A tape robot of up to 2 kg travels 343 mm along the floor of a case, and this rail carries its right edge and keeps it from tipping up. The edge is steel, 2.5 mm thick, with its underside 1.5 mm above the floor and its rim 111.5 mm from the case's centreline; another guide on the left steers the robot, so this one must leave it free sideways, and at assembly the robot can shift only 5 mm to enter. The floor offers three M3 collars, 4.2 mm across and 1.2 mm high, 119 mm from the centreline and 180 mm apart; there are 536 mm between end walls (267 mm of them behind the middle collar), a neighbour begins at 127 mm from the centreline, and tapes pass 10 mm above the floor. It works dry at 10 to 35 °C, and 4,000 are needed a year.

One section serves the whole length, so the rail is an extruded acetal profile, sawn to 532 mm and drilled. Acetal slides dry on steel.

The profile is a C. Its 1.5 mm sole sets the robot's height, and its slot is 2.8 mm high for the 2.5 mm edge. The lip reaches 4.5 mm over the edge: enough to hold it down, and less than the 5 mm by which the robot can shift at assembly. The slot's bottom stands 1.3 mm beyond the rim, so the rail never steers.

A foot 2.8 mm thick takes the screws outside the C. The whole rail is 6.1 mm high, under the passing tapes.

The middle hole is 5 mm and the outer two 5.6 mm. On 4.2 mm collars that leaves the ends 0.7 mm, while 180 mm of acetal grows about 0.3 mm over 15 K.

CAD program (CadQuery, mm):

```python
"""Sled rail; the sled is the robot's steel base. x = 0 is the case's centreline, and z = 0 lies 1.2 mm below the floor on which the rail stands."""

import cadquery as cq

FLOOR = 1.2
COLLAR_CLEAR = 5
SLED_T = 2.5
SLED_Z = 2.7
SLED_HALF = 111.5
DECK_Z = SLED_Z + SLED_T
RAIL_L = 532
RAIL_X = 119
RAIL_SCREWS = (-180, 0, 180)
RAIL_FOOT = 4
RAIL_TOP = 7.3
RAIL_LIP = 4.5
RAIL_HOLES = [COLLAR_CLEAR + (0.6 if y else 0) for y in RAIL_SCREWS]  # the rail grows from its middle screw


def rail_section():
    """The sled's right edge has room sideways: the guide on the left alone steers it."""
    lip, slot, back = SLED_HALF - RAIL_LIP, SLED_HALF + 1.3, SLED_HALF + 3.5
    return [(lip, FLOOR), (RAIL_X + 5, FLOOR), (RAIL_X + 5, RAIL_FOOT), (back, RAIL_FOOT), (back, RAIL_TOP), (lip, RAIL_TOP),
            (lip, DECK_Z + 0.3), (slot, DECK_Z + 0.3), (slot, SLED_Z), (lip, SLED_Z)]


rail = cq.Workplane("XZ").polyline(rail_section()).close().extrude(RAIL_L / 2, both=True)
for y, d in zip(RAIL_SCREWS, RAIL_HOLES):
    rail = rail.cut(cq.Workplane("XY").center(RAIL_X, y).circle(d / 2).extrude(RAIL_FOOT + 1))

result = rail
```
